- Clamps a cable fitting to a sheet wall from behind; a fitter tightens it to 3 N·m with an ordinary spanner.
- Runs on a plastic spigot with an M20 x 1.5 thread, 12.5 mm long from the flange.
- Between flange and nut lie a 2 mm gasket and 1 to 4 mm of wall, so 6.5 mm of thread remains in the worst case. The nut must engage over its full height.
- Bears on the wall round a hole of up to 20.5 mm.
- Clamp force about 750 N, held for years at -25 to +80 °C.
- Must start easily by hand, often out of sight.
- Yearly need: 300,000, at a few cents each.

Years under 750 N call for a plastic that creeps little, and a few cents rule out brass. That leads to PA6-GF30, injection moulded round a threaded core that unscrews.

The height is 5.8 mm, inside the 6.5 mm that the thickest wall leaves. A lead-in of 0.8 mm at both ends helps the thread to start and still leaves 4.2 mm between them, nearly three turns.

The hexagon is 26 mm across flats. Outside the lead-in it bears on the wall over 2.2 mm at the flats, clear of the 20.5 mm hole. The flats have 0.6° of draft for release, which takes only 0.12 mm off the width at the far face, so a spanner still fits. Ejectors push on pads at every second corner.

CAD program (CadQuery, mm):

```python
"""Locknut."""

import math

import cadquery as cq

DRAFT = 0.6  # degrees
THREAD_D = 20
MARK_DEPTH = 0.3
NUT_AF, NUT_T, NUT_CHAMFER, NUT_LEAD_IN = 26, 5.8, 0.7, 0.8
NUT_MARK_D, NUT_MARK_R, NUT_GATE_D, NUT_GATE_X = 2.4, 12.7, 3.4, 3.5

nut = (
    cq.Workplane("XY")
    .polygon(6, NUT_AF / math.cos(math.pi / 6))
    .extrude(NUT_T, taper=DRAFT)
    .faces(">Z").edges().chamfer(NUT_CHAMFER)
    .faces(">Z").workplane().hole(THREAD_D)  # M20 x 1.5
    .edges("%CIRCLE").chamfer(NUT_LEAD_IN)
)

# Ejector pads at every second corner; the gate mark is a recess, and the gate lies on the opposite flat
nut = (
    nut.faces(">Z").workplane(origin=(0, 0, NUT_T))
    .polarArray(NUT_MARK_R, 0, 360, 3)
    .circle(NUT_MARK_D / 2)
    .cutBlind(-MARK_DEPTH / 2)
)
gate = (
    cq.Workplane("XZ", origin=(0, NUT_AF / 2, 0))
    .moveTo(NUT_GATE_X, (NUT_T - NUT_CHAMFER) / 2)
    .circle(NUT_GATE_D / 2)
    .extrude(MARK_DEPTH / 2, taper=30)
)

result = nut.cut(gate)
```
